Design the support that holds an indoor robot's front castor above its base plate and carries the battery on top; 20 a year. With the datum on the plate's top face, midway between four M5 screws that come from below at (±16.5, ±97), the castor's M10 stem stands at x = -57.5 and its seat is 62 mm up. The castor sweeps a radius of 68 mm about that stem, below the seat, and pushes up with 100 N at most, up to 30 mm off the stem's axis. A battery cradle sits above the datum on two M4 studs at (0, ±38), and two 20 mm straps, centred at y = ±60, pass beneath it and round the support.

The castor has to swing under its own support, so I bend a bridge from one strip: 5052 aluminium, 4 mm thick, laser cut. The strip is 55 mm wide. Its legs stand 150 mm apart inside, outside the 136 mm swept circle, and its feet turn outward to the screws, where nuts are pressed in.

The stem lies ahead of the feet, so the top runs forward in a nose. Its root is 100 mm wide, which leaves the straps free from y = 50 outward, and it tapers to an 18 mm radius round the 10.5 mm stem hole.

Across that hole the nose is 47 mm wide, so 36.5 mm remains and W = 36.5 × 4² / 6 = 97 mm³. With the wheel swung forward, 100 × 30 / 97 = 31 MPa, well within 5052. The bends have a 5 mm inside radius.

CAD program (CadQuery, mm):

```python
"""Castor bridge."""

import math

import cadquery as cq

PLATE = 3
CLEAR = {3: 3.4, 4: 4.5, 5: 5.5, 10: 10.5}
CLINCH = {3: (4.2, 6.3, 1.5), 4: (5.4, 7.9, 2), 5: (6.4, 8.7, 2)}  # hole, across, high
CHASSIS_Z = 35
CHASSIS_FRONT = -165
CHASSIS_TOP = CHASSIS_Z + PLATE
FRONT_CASTOR = dict(d=75, w=25, h=100, trail=30, head=44, cup=5, t=2.5, hub=29, axle=8, stem=10, stem_l=25)
FRONT_X = -195
BRIDGE_L, BRIDGE_IN, BRIDGE_W, BRIDGE_NOSE, BRIDGE_ROOT = 55, 150, 212, 18, 100
BRIDGE_T, BRIDGE_BEND = 4, 5
BRIDGE_X = CHASSIS_FRONT + BRIDGE_L / 2
BRIDGE_H = FRONT_CASTOR["h"] - CHASSIS_TOP
BRIDGE_HOLES = (33, 194)
CRADLE_STUD = 4
CRADLE_STUD_SPAN = 76


def bridge_nose():
    """The bridge's top runs forward in a nose to the castor's stem."""
    x = FRONT_X - BRIDGE_X
    tip_x = x + BRIDGE_NOSE * math.cos(math.radians(140))
    tip_y = BRIDGE_NOSE * math.sin(math.radians(140))
    return (
        cq.Workplane("XY", origin=(0, 0, BRIDGE_H))
        .moveTo(tip_x, tip_y)
        .threePointArc((x - BRIDGE_NOSE, 0), (tip_x, -tip_y))
        .lineTo(-BRIDGE_L / 2, -BRIDGE_ROOT / 2)
        .lineTo(-BRIDGE_L / 2, BRIDGE_ROOT / 2)
        .close()
        .moveTo(x, 0)
        .circle(CLEAR[10] / 2)
        .extrude(BRIDGE_T)
    )


def bends(body, corners, radius):
    """Round the bends at the given (y, z) corners, on both sides."""
    return (
        body.edges("|X")
        .filter(lambda e: (round(abs(e.Center().y), 3), round(e.Center().z, 3)) in corners)
        .fillet(radius)
    )


inner, outer, top = BRIDGE_IN / 2, BRIDGE_IN / 2 + BRIDGE_T, BRIDGE_H + BRIDGE_T
bridge = (
    cq.Workplane("YZ")
    .polyline([
        (-BRIDGE_W / 2, 0), (-inner, 0), (-inner, BRIDGE_H), (inner, BRIDGE_H), (inner, 0), (BRIDGE_W / 2, 0),
        (BRIDGE_W / 2, BRIDGE_T), (outer, BRIDGE_T), (outer, top), (-outer, top), (-outer, BRIDGE_T), (-BRIDGE_W / 2, BRIDGE_T),
    ])
    .close()
    .extrude(BRIDGE_L / 2, both=True)
)
bridge = bends(bridge, [(inner, 0), (outer, top)], BRIDGE_BEND + BRIDGE_T)
bridge = bends(bridge, [(outer, BRIDGE_T), (inner, BRIDGE_H)], BRIDGE_BEND)
bridge = bridge.union(bridge_nose())
bridge = bridge.cut(cq.Workplane("XY").rarray(*BRIDGE_HOLES, 2, 2).circle(CLINCH[5][0] / 2).extrude(top))
bridge = bridge.cut(
    cq.Workplane("XY")
    .pushPoints([(0, -CRADLE_STUD_SPAN / 2), (0, CRADLE_STUD_SPAN / 2)])
    .circle(CLEAR[CRADLE_STUD] / 2)
    .extrude(top)
)

result = bridge
```
